The owner turns this dial to set a mower's cutting height. Datum: turning axis, with z 0 on the housing's bearing face, a ring 28 mm across.

- Housing: bore of 20.3 mm below that face, with an O-ring 20 × 2 just under it.
- Panel round the dial: opening 97.6 mm across, underside at z 1.7, outer face at z 5 (4.2 behind), index mark ahead.
- Below, the dial drives a steel key, 36 × 10 × 3 mm, one arm only 6 mm wide. The key's top is at z −15.2. A 3.5 mm tapping screw from below holds it, and it also keeps the dial in.

The dial turns 150° for heights of 25 to 50 mm, with a click every 30° for 5 mm. Allow for 1 N m from a wet or gloved hand. Nothing may stand above z 40. Sun and rain. We need 20,000 a year.

Collar, knob and stem are one ASA moulding, so none can work loose, and the colour lasts outdoors.

The 96 mm collar fills the panel's opening with 0.8 mm round it. It carries six marks, 30° apart, that pass the index. Bare marks wouldn't tell the owner the height, so 25 to 50 are sunk just inside them, clockwise seen from above, in figures 4 mm high and 0.4 mm deep. At the index they stand upright for an owner behind the mower. A 64 mm drum with a bar 16 mm wide and about 67 mm long gives the grip: 1 N m takes about 17 N at each end of a 60 mm span. The bar's top is at z 21.5.

The stem starts at 19.65 mm and widens by its draft to about 20 mm at the O-ring, where it has to seal. Four ribs round it rest on the bearing face and take the push of the hand. The stem's end has a slot with the key's own outline, wide on one side and narrow on the other, so the key can't go in the wrong way round. A central post takes the screw. Knob and stem are hollow, with walls of about 2.5 mm, to avoid sinks. The post's hole runs up to z 19, 2.5 mm under the bar's top: if the post were solid for 6 mm there, the top could sink.

CAD program (CadQuery, mm):

```python
"""Dial. Here z is measured from the ground: the housing's bearing face, z 0 in the brief, is at 186. x points ahead."""

import math
import cadquery as cq

DECK_Z = 191  # level top of the dark panel
DRAFT = 1.0
LEAST_DRAFT = 0.6
COLLAR_R, KNOB_R, GRIP_WIDTH, GRIP_TOP = 48, 32, 16, 207.5
PILOT_35 = 2.8
CUT_LOW, CUT_HEIGHT, CUT_HIGH, CUT_STEP = 25, 40, 50, 5
LEAD = 60  # change in cutting height for a full turn of the dial
DIAL_KEY = (36, 10, 3)
KEY_NARROW = 6
DIAL_KEY_Z, STEM_R, DIAL_BEARING_Z = 167.8, 10, 186


def slope(height, draft=DRAFT):
    return abs(height) * math.tan(math.radians(draft))


def turned(profile):
    """A profile of (r, z) revolved about z."""
    return cq.Workplane("XZ").polyline(profile).close().revolve(360, (0, 0), (0, 1))


def post(d, z0, z1, draft=0.0):
    """A round post or hole, d across at z0, that widens by the draft toward z1."""
    return turned([(0, z0), (d / 2, z0), (d / 2 + slope(z1 - z0, draft), z1), (0, z1)])


def lofted(start, end, z0, z1):
    """Straight sides from one sketch at z0 to another at z1."""
    return (
        cq.Workplane()
        .placeSketch(start.moved(cq.Location((0, 0, z0))), end.moved(cq.Location((0, 0, z1))))
        .loft(ruled=True)
    )


def rectangle(length, width, r=0.0):
    sketch = cq.Sketch().rect(length, width)
    return sketch.vertices().fillet(r) if r else sketch


def drafted(length, width, z0, z1, draft=DRAFT, r=0.0):
    """A rectangle at z0, widening by the draft toward z1 (narrowing, if the draft is negative)."""
    grow = slope(z1 - z0, draft)
    end = rectangle(length + 2 * grow, width + 2 * grow, r + grow if r else 0)
    return lofted(rectangle(length, width, r), end, z0, z1)


def dial_knob(wall, edge):
    """The low drum with its bar, rounded by edge at the top; with a wall, the room under them."""
    foot = DECK_Z - 0.5 - (4 if wall else 1)
    drum = (
        cq.Workplane("XZ")
        .moveTo(0, foot)
        .lineTo(KNOB_R - wall, foot)
        .lineTo(KNOB_R - 0.5 - wall, DECK_Z + 4.5 - wall / 2)
        .lineTo(KNOB_R - 2.5 - wall / 2, DECK_Z + 6.5 - wall)
        .radiusArc((0, DECK_Z + 9.5 - wall), -150)
        .close()
        .revolve(360, (0, 0), (0, 1))
    )
    bar = drafted(2 * (KNOB_R + 1.5 - wall), GRIP_WIDTH - 2 * wall, foot, GRIP_TOP - wall, -4, 4 - wall)
    return drum.union(bar.faces(">Z").edges().fillet(edge))


def key_corners(play=0.0):
    """The dial's key has a wide arm and a narrow one, so that it fits one way round only."""
    end, wide, narrow = DIAL_KEY[0] / 2 + play, DIAL_KEY[1] / 2 + play, KEY_NARROW / 2 + play
    side = [(end, narrow), (6, narrow), (4, wide), (-end, wide)]
    return side + [(x, -y) for x, y in side[::-1]]


def key_slot(play):
    corners = key_corners(play)
    return cq.Sketch().polygon(corners + corners[:1])


# Straight bars (x, y, length, width) that the scale's digits are made of
BARS = {"a": (0, 1.7, 2.4, 0.6), "b": (0.9, 0.85, 0.6, 2.3), "c": (0.9, -0.85, 0.6, 2.3), "d": (0, -1.7, 2.4, 0.6),
        "e": (-0.9, -0.85, 0.6, 2.3), "f": (-0.9, 0.85, 0.6, 2.3), "g": (0, 0, 2.4, 0.6)}
DIGITS = {"0": "abcdef", "2": "abdeg", "3": "abcdg", "4": "bcfg", "5": "acdfg"}


def figures(height):
    """The two digits of a cutting height, 4 mm high."""
    sketch = cq.Sketch()
    for x, digit in zip((-1.6, 1.6), str(height)):
        for bar in DIGITS[digit]:
            across, up, length, width = BARS[bar]
            sketch = sketch.push([(x + across, up)]).rect(length, width).reset()
    return sketch.clean()


top, stem_end = DECK_Z - 0.5, DIAL_KEY_Z - 0.5

# Stem, with four ribs that rest on the housing
stem = post(2 * STEM_R - 0.35, stem_end, GRIP_TOP, LEAST_DRAFT).cut(
    post(2 * STEM_R - 5, stem_end, GRIP_TOP, -LEAST_DRAFT)
)
rib = drafted(14 - (STEM_R - 1), 1.6, DIAL_BEARING_Z, GRIP_TOP).translate(((STEM_R - 1 + 14) / 2, 0, 0))
for angle in range(45, 360, 90):
    stem = stem.union(rib.rotate((0, 0, 0), (0, 0, 1), angle))
# The stem ends within the wall of the knob
stem = stem.intersect(dial_knob(1.2, 1.2).union(post(30, stem_end, top)))

dial = (
    turned([(0, top - 2.5), (COLLAR_R, top - 2.5), (COLLAR_R, top - 0.5), (COLLAR_R - 0.5, top), (0, top)])
    .union(dial_knob(0, 2.6))
    .cut(dial_knob(2.5, 0.35))
    .union(stem)
    .union(post(6.6, stem_end, GRIP_TOP - 1, LEAST_DRAFT))
)

key_top = DIAL_KEY_Z + DIAL_KEY[2]
dial = (
    dial.cut(lofted(key_slot(0.05), key_slot(0.05 + slope(key_top - stem_end)), key_top, stem_end))
    .cut(post(PILOT_35, stem_end, DIAL_KEY_Z + 14))
    .cut(post(PILOT_35, DIAL_KEY_Z + 14, GRIP_TOP - 2.5, -LEAST_DRAFT))
    .cut(post(3.6, stem_end, key_top + 1))
)

for h in range(CUT_LOW, CUT_HIGH + 1, CUT_STEP):  # ticks and figures, with their tops outward
    angle = (CUT_HEIGHT - h) * 360 / LEAD
    tick = cq.Workplane(origin=(0, COLLAR_R - 4.5, top - 0.4)).rect(1.2, 5).extrude(1.4)
    digits = cq.Workplane(origin=(0, COLLAR_R - 10.5, top - 0.4)).placeSketch(figures(h)).extrude(1.4)
    for mark in (tick, digits):
        dial = dial.cut(mark.rotate((0, 0, 0), (0, 0, 1), angle - 90))

result = dial
```
